A soil probe's sensing head hangs on this part, which also clamps a crosshead to the lifting tube and forms one pole of the touch switch. Take the crosshead's underside as datum. The crosshead has a 10.5 mm hole, and the tube's end, tapped M10 and 20 mm deep, starts 8 mm above the datum. The head's plastic body starts 49 mm below the datum and has an 8 mm bore 13 mm deep; an M4 set screw meets the part midway along that bore. A spring 3.4 mm in diameter must stand inside the part's lower end, compressed to 21.5 mm, and press on a needle's head. That head, 3.6 mm in diameter, hangs level with the part's lower end and can rise 7.9 mm into it. A contact spring bears on the side with 1.9 N, 1.3 mm above the lower end. The lift can pull with 80 N. Wet soil splashes it, and one a year is wanted.

Since it is a switch contact near wet soil, the part must conduct and stay free of rust: stainless 303, which also cuts cleanly. I turn it from 14 mm hexagon bar, so the spanner flats come with the stock.

The upper end is an M10 stud 24 mm long, 16 mm of which reaches into the tube. Below it 23 mm of hexagon remains, and its shoulder pulls the crosshead against the tube. A 7.8 mm relief next to the shoulder lets it seat fully. The lift's 80 N adds under 2 MPa there. Tightening counts for far more: 10 N m pulls the stud with about 5 kN, or 105 MPa, and the twist brings that to about 140, against a yield of at least 190. So I tighten it to 10 N m and no further.

The lower end is 7.95 mm in diameter. A groove 7 mm in diameter and 4.4 mm wide takes the M4 screw, which then holds the head even if it loosens a little, and any burr it raises stays below the surface. A flat-bottomed 3.8 mm bore, 21.5 mm deep, houses the spring, sets its length and leaves the needle's head 0.2 mm of play as it rises. The contact spring bears on the plain land below the groove.

CAD program (OpenSCAD, mm):

```openscad
// Stem, with its stud upward. Z = 0 is the top of the head's plastic body, 49 mm below the crosshead's underside.

$fn = 96;
eps = 0.01;

SLIP = 0.05;

CROSSHEAD_Z = 434;
INSULATOR_Z = 372;
INSULATOR_FLAT = 13;
NEEDLE_HEAD = [3.6, 1.5];
HEAD_BORE = NEEDLE_HEAD[0] + 0.2;
STEM_D = 8;
STEM_AF = 14;
STEM_HEX = 23;
STEM_IN = 13;
STEM_GROOVE = [7, 4.4];  // diameter, length
STEM_STUD = 24;
STEM_STUD_D = 10;
STEM_RELIEF = [7.8, 3];  // diameter, length
STEM_EDGE = 0.3;
STEM_L = CROSSHEAD_Z - INSULATOR_Z - INSULATOR_FLAT;
STEM_LAND = (STEM_IN - STEM_GROOVE[1]) / 2;
NEEDLE_SPRING_L = 21.5;

// The turned piece. Outer corners are chamfered, except beside the thread relief.
module turned() {
    r = (STEM_D - SLIP) / 2;
    groove_r = STEM_GROOVE[0] / 2;
    groove_edge = (r - groove_r) / 2;
    head_r = STEM_AF / 2 + 2;
    relief_r = STEM_RELIEF[0] / 2;
    stud_r = STEM_STUD_D / 2;
    shoulder = STEM_L - STEM_HEX;
    top = STEM_L + STEM_STUD;

    rotate_extrude()
        polygon([
            [0, -STEM_IN],
            [r - STEM_EDGE, -STEM_IN],
            [r, -STEM_IN + STEM_EDGE],
            // groove
            [r, -STEM_IN + STEM_LAND - groove_edge],
            [r - groove_edge, -STEM_IN + STEM_LAND],
            [groove_r, -STEM_IN + STEM_LAND],
            [groove_r, -STEM_LAND],
            [r - groove_edge, -STEM_LAND],
            [r, -STEM_LAND + groove_edge],
            // head
            [r, shoulder],
            [head_r - STEM_EDGE, shoulder],
            [head_r, shoulder + STEM_EDGE],
            [head_r, STEM_L - STEM_EDGE],
            [head_r - STEM_EDGE, STEM_L],
            // stud
            [relief_r, STEM_L],
            [relief_r, STEM_L + STEM_RELIEF[1]],
            [stud_r, STEM_L + STEM_RELIEF[1]],
            [stud_r, top - STEM_EDGE],
            [stud_r - STEM_EDGE, top],
            [0, top]
        ]);
}

// A flat-ended hole that runs up from Z = 0, with a 45 degree countersink.
module bore(d, depth, sink) {
    rotate_extrude()
        polygon([
            [0, -eps],
            [sink / 2, -eps],
            [sink / 2, 0],
            [d / 2, (sink - d) / 2],
            [d / 2, depth],
            [0, depth]
        ]);
}

difference() {
    intersection() {
        turned();
        cylinder(d = STEM_AF / cos(30), h = 4 * STEM_L, center = true, $fn = 6);
    }
    translate([0, 0, -STEM_IN])
        bore(HEAD_BORE, NEEDLE_SPRING_L, sink = HEAD_BORE + 0.8);
}
```
